Firing pulses of 1 A must pass through the 5 mm alumina wall of a sealed capsule, gas-tight and without solder or flux once the capsule is furnished. Measure along the hole's axis from the wall's outer surface, outward positive. The hole is 1.65 mm across, with a recess 3.3 mm wide and 0.5 mm deep outside. From inside comes a straight 0.5 mm silver wire that ends at +1.95 mm. Outside, a push-on socket with a 1.43 mm sprung bore must snap on; its bead, 1.21 mm across, sits at +1.25 mm. Another part passes 0.55 mm from the wall's inner surface. Quantity: 20,000 a year.

Kovar expands much like alumina, so its braze survives cooling. I cold head a 1.5 mm pin with a 3 mm collar that seats in the recess and sets its depth, then drill it from the inner end.

The outer tip stays closed. The tube itself therefore seals the capsule, and the wire needs only an electrical joint. A 1.1 mm mouth guides the wire into the 0.8 mm bore, which runs 0.2 mm past the wire's end.

After the wire is in, a crimp from outside closes the 0.35 mm wall onto it without solder. The crimp leaves a neck 1.2 mm across and 0.6 mm wide at +1.25 mm, where the socket's bead catches.

The tube is 8 mm long. It stands 2.75 mm out for the socket and only 0.25 mm into the cavity, clear of the part that passes there.

The model, in CadQuery:

```python
"""Gate tube. Crimped all round onto the gate wire; the lead's socket catches in the neck that this leaves.

Z points outward from the tube's inner end; the wall's outer surface is at z = 5.25.
"""

from math import radians, tan
import cadquery as cq

DRILL_POINT = 118
RECESS_DEPTH = 0.5
PIN_D, PIN_OUT, PIN_CHAMFER, COLLAR_D = 1.5, 2.75, 0.25, 3
NECK_D, NECK_W, NECK_BACK = 1.2, 0.6, 1.5  # the crimp on the gate wire, behind the pin's tip
TUBE_L, TUBE_BORE, TUBE_DEPTH, TUBE_MOUTH = 8, 0.8, 7.4, 1.1
WIRE_D = 0.5
COLLAR_AT = TUBE_L - PIN_OUT - RECESS_DEPTH


def gate_tube_blank():
    """Open to the cavity and closed at its tip; the collar seats in the insulator's recess."""
    point = TUBE_BORE / 2 / tan(radians(DRILL_POINT / 2))
    collar = cq.Workplane("XY", origin=(0, 0, COLLAR_AT)).circle(COLLAR_D / 2).extrude(RECESS_DEPTH)
    bore = (
        cq.Workplane("XZ")
        .polyline([(0, 0), (TUBE_MOUTH / 2, 0), (TUBE_BORE / 2, (TUBE_MOUTH - TUBE_BORE) / 2),
                   (TUBE_BORE / 2, TUBE_DEPTH), (0, TUBE_DEPTH + point)])
        .close()
        .revolve(360, (0, 0, 0), (0, 1, 0))
    )
    return (
        cq.Workplane("XY")
        .circle(PIN_D / 2)
        .extrude(TUBE_L)
        .faces(">Z")
        .edges()
        .chamfer(PIN_CHAMFER)
        .union(collar)
        .cut(bore)
    )


crimp = (
    cq.Workplane("XZ", origin=(0, 0, TUBE_L - NECK_BACK))
    .polyline([(TUBE_BORE / 2, -NECK_W), (TUBE_BORE / 2, NECK_W), (WIRE_D / 2, NECK_W / 2), (WIRE_D / 2, -NECK_W / 2)])
    .close()
    .revolve(360, (0, 0, 0), (0, 1, 0))
)
neck = (
    cq.Workplane("XY", origin=(0, 0, TUBE_L - NECK_BACK - NECK_W / 2))
    .circle(PIN_D / 2)
    .circle(NECK_D / 2)
    .extrude(NECK_W)
)

result = gate_tube_blank().union(crimp).cut(neck)
```
